- The right flank of a service robot's body: it hides wheel and tanks, and people touch it. Sizes are from the middle plane, the drive axle and the floor.
- Tyre: 250 across, outer face 271 from the middle. The shell must never touch it. Two rubber buffers press outward on its foot, 142 ahead at 126 high and 140 behind at 112.
- A round wheel cover, 304 across, sits on a flat centred 186 high, 288 from the middle, that leans in slightly at top and front. It needs three 8 mm clip holes on a radius of 122 and an 8 mm lead hole 147 above its centre.
- Two M5 screws into the frame, 55 each side of that centre and 111 above it, must not show.
- A lamp shines out about 750 high, and a 16 mm sensor about 520 high, in a rubber grommet that needs a 20 mm hole.
- Its upper edge ends under a trim band, up to 880 high at the shoulder.
- The front module's cover begins 235 ahead of the axle and is up to 217 high. A lidar looks out over it, so from 226 ahead the shell must stay above 253.
- 200 a year; tooling money is short.

A panel almost 0.9 m tall would need a very costly injection tool. At 200 a year I vacuum-form it from ABS, 3 mm thick, which needs one simple tool, then drill, rout and paint it.

Forming asks that the whole surface can be seen from one side. So everything faces outward: the waist is drawn in and the wheel flat swells out, without an undercut.

The flat's inside keeps about 9 mm from the tyre, and the buffers hold the foot there. The hem comes down to 18 above the floor beside the wheel and steps up ahead of it and behind.

The two 5.5 screw holes lie 124 from the wheel cover's centre, inside its radius of 152, so the cover hides them. The clip and lead holes are drilled in the same flat. The lamp gets a routed slot of 115 x 26, smaller than a lens that can be bonded over it, and the sensor a 20 mm hole.

The upper edge follows the trim band's line, so its rough routed edge never shows. The hem is routed too and stays in the open, so it must be scraped and sanded smooth before painting.

The model, in CadQuery:

```python
"""Right shell."""

import math
import cadquery as cq

SIDES = (1, -1)  # left, right
CLEARANCE = {3: 3.4, 4: 4.5, 5: 5.5, 6: 6.6, 8: 9}  # ISO 273 medium
WALL = 3  # formed covers
BODY_ROWS = [
    (0, -292, 345, -420, 916, 380, 2.15, 2.5, 0),
    (58, -288, 339, -410, 915, 380, 2.15, 2.5, 0),
    (115, -280, 323, -390, 913, 380, 2.2, 2.5, 0),
    (163, -261, 296, -350, 910, 375, 2.2, 2.5, 0),
    (194, -241, 262, -290, 906, 360, 2.2, 2.55, 0),
    (213, -228, 229, -240, 898, 335, 2.2, 2.55, 0),
    (221, -219, 204, -200, 848, 300, 2.1, 2.35, 0.1),
    (228, -210, 189, -170, 710, 255, 2, 2.15, 0.3),
    (244, -199, 182, -125, 535, 215, 1.95, 2.05, 0.6),
    (268, -186, 179, -65, 424, 196, 2, 2, 0.9),
    (283, -177, 176, -15, 373, 188, 2, 2, 1),
    (288, -171, 171, 15, 357, 186, 2, 2, 1),
    (288, -160, 160, 26, 346, 186, 2, 2, 1),
    (288, -148, 148, 38, 334, 186, 2, 2, 1),
    (288, -136, 136, 50, 322, 186, 2, 2, 1),
]
POD_X, POD_Z = BODY_ROWS[-1][0], BODY_ROWS[-1][5]  # the flat face round each wheel
POD_TOE, POD_LEAN = 0.04, 0.05  # it runs in toward the front and the top
BACK_LEAN = 70  # the shoulders stand this far behind the belly
HIP_Z, WAIST_Z, WAIST = 360, 590, 28  # the flanks are drawn in between hip and shoulder
BAND_FROM, BAND_STEP = -30, 15
BAND_ROWS = [(3.2, 4.2), (3.2, 4.2), (3.2, 4.2), (3.25, 4.3), (3.4, 4.55), (3.6, 4.9), (3.85, 5.3), (4.15, 5.75), (4.45, 6), (4.6, 6.15), (4.15, 6), (3.05, 5.1), (2.45, 3.95), (2.05, 3.15), (1.8, 2.7), (1.8, 2.65), (1.8, 2.65)]
SHELL_LAP = 0.48
GAP_TOP, GAP_SIDE_Y, HEM_Z = 253, -226, 100  # the lidar's gap over the front module, and the rear hem
HEM = [(-400, GAP_TOP), (GAP_SIDE_Y, GAP_TOP), (GAP_SIDE_Y, 124), (-175, 112), (-125, 62), (-60, 18), (130, 18), (250, HEM_Z), (400, HEM_Z)]
ROUTER_R = 6  # least inside corner of a trimmed edge
LAMP_AT = (6.6, 74)
LAMP_L = 164
LAMP_W = 52
LAMP_TILT = 4
FLANK_SONAR_AT, SONAR_D = (7.6, 50), 20
CLIP_R = 122
CLIP_ANGLES = (0, 180, 270)
CLIP_HOLE = 8
POD_SCREW_Y, POD_SCREW_UP, POD_LEAD_AT, POD_LEAD_D = 55, 111, (0, 147), 8


def blend(rows, s):
    """The row at station s of the smooth curve that the given rows guide."""
    k = min(int(s), len(rows) - 2)
    t = s - k
    pick = lambda i: rows[i] if 0 <= i < len(rows) else [2 * a - b for a, b in (zip(rows[0], rows[1]) if i < 0 else zip(rows[-1], rows[-2]))]
    weights = ((1 - t) ** 3, 3 * t**3 - 6 * t * t + 4, -3 * t**3 + 3 * t * t + 3 * t + 1, t**3)
    return [sum(w * v for w, v in zip(weights, column)) / 6 for column in zip(*(pick(k + i) for i in (-1, 0, 1, 2)))]


def body_point(s, angle):
    """A point of the body: s is the station, negative on the right; the angle runs from the back over the top."""
    rows = [(-BODY_ROWS[1][0], *BODY_ROWS[1][1:]), *BODY_ROWS]
    x, front, rear, low, high, mid, n_front, n_rear, slant = blend(rows, abs(s) + 1)
    back, up = math.cos(math.radians(angle)), math.sin(math.radians(angle))
    n = n_front + (n_rear - n_front) * (1 + back) / 2
    r = (abs(back) ** n + abs(up) ** n) ** (-1 / n)
    y, z = (front + rear) / 2 + (rear - front) / 2 * r * back, mid + (high - mid if up > 0 else mid - low) * r * up
    y += BACK_LEAN * (max(z - HIP_Z, 0) / (BODY_ROWS[0][4] - HIP_Z)) ** 3
    x -= WAIST * (x / BODY_ROWS[7][0]) ** 2 * math.sin(math.pi / 2 * min(max((z - HIP_Z) / (WAIST_Z - HIP_Z), 0), 2)) ** 2
    return cq.Vector(math.copysign(1, s) * (x + slant * (POD_TOE * y - POD_LEAN * (z - POD_Z))), y, z)


def normal(s, angle):
    return (body_point(s, angle + 0.5) - body_point(s, angle - 0.5)).cross(body_point(s + 0.02, angle) - body_point(s - 0.02, angle)).normalized()


def skin(s, angle, proud=0):
    return body_point(s, angle) + normal(s, angle) * proud


def flank(proud=0, count=48):
    """The left half of the body, standing proud of it by so much, with flat ends."""
    rings = []
    for s in [k / 3 for k in range(38)]:
        ring = [skin(s, 270 + 360 * k / count, proud) for k in range(count)]
        if s == 0:
            level = sum(p.x for p in ring) / count
            ring = [cq.Vector(level, p.y, p.z) for p in ring]
        edge = cq.Edge.makeSpline(ring, periodic=True, parameters=list(range(count + 1)))
        rings.append(cq.Wire.assembleEdges([edge]))
    return cq.Solid.makeLoft(rings)


def facing(origin, way):
    """The plane through a point that looks along a way, with its y upward."""
    way = cq.Vector(way)
    return cq.Plane(origin=origin, xDir=cq.Vector(0, 0, 1).cross(way), normal=way)


def band_station(angle, across):
    inner, outer = blend(BAND_ROWS, (angle - BAND_FROM) / BAND_STEP)
    return inner + (outer - inner) * across


def spread(first, last, count):
    return [first + (last - first) * k / (count - 1) for k in range(count)]


LAMP = cq.Plane(
    origin=skin(*LAMP_AT),
    xDir=(0, math.cos(math.radians(LAMP_TILT)), math.sin(math.radians(LAMP_TILT))),
    normal=(1, 0, 0),
)


def side_outline(across, proud, depth=350):
    """Seen from the left: all that lies within a line along the band, and above the hem."""
    arch = [(p.y, p.z) for p in (skin(band_station(a, across), a, proud) for a in spread(-28, 208, 49))]
    outline = cq.Workplane("YZ").moveTo(*arch[0])
    for k in range(1, len(arch) - 1, 2):
        outline = outline.threePointArc(arch[k], arch[k + 1])
    outline = outline.lineTo(-100, -50).lineTo(100, -50).close().extrude(depth)

    above_hem = (
        cq.Workplane("YZ")
        .polyline([*HEM, (HEM[-1][0], 1000), (HEM[0][0], 1000)])
        .close()
        .extrude(depth)
        .edges(cq.selectors.BoxSelector((depth / 4, -300, 0), (depth * 3 / 4, 300, 300)))
        .fillet(ROUTER_R)
    )
    return outline.intersect(above_hem)


CLIP_PLACES = [(CLIP_R * math.cos(math.radians(a)), CLIP_R * math.sin(math.radians(a))) for a in CLIP_ANGLES]
POD_SCREWS = [(s * POD_SCREW_Y, POD_SCREW_UP) for s in SIDES]
POD = facing((POD_X, 0, POD_Z), (1, -POD_TOE, POD_LEAN))
FLANK_SONAR = facing(skin(*FLANK_SONAR_AT), normal(*FLANK_SONAR_AT))
DRILL_L = 24


def make_left_shell():
    # window of the shoulder light
    window = cq.Workplane(LAMP).workplane(offset=-30).slot2D(LAMP_L * 0.7, LAMP_W / 2).extrude(60)
    pod_drills = (
        cq.Workplane(POD)
        .workplane(offset=-DRILL_L / 2)
        .pushPoints(CLIP_PLACES)
        .circle(CLIP_HOLE / 2)
        .pushPoints(POD_SCREWS)
        .circle(CLEARANCE[5] / 2)
        .pushPoints([POD_LEAD_AT])
        .circle(POD_LEAD_D / 2)
        .extrude(DRILL_L)
    )
    sonar_drill = cq.Workplane(FLANK_SONAR).workplane(offset=-DRILL_L / 2).circle(SONAR_D / 2).extrude(DRILL_L)
    return (
        side_outline(SHELL_LAP, -WALL)
        .intersect(cq.Workplane(obj=flank()))
        .cut(cq.Workplane(obj=flank(-WALL)))
        .cut(window)
        .cut(pod_drills)
        .cut(sonar_drill)
    )


result = make_left_shell().mirror("YZ")
```
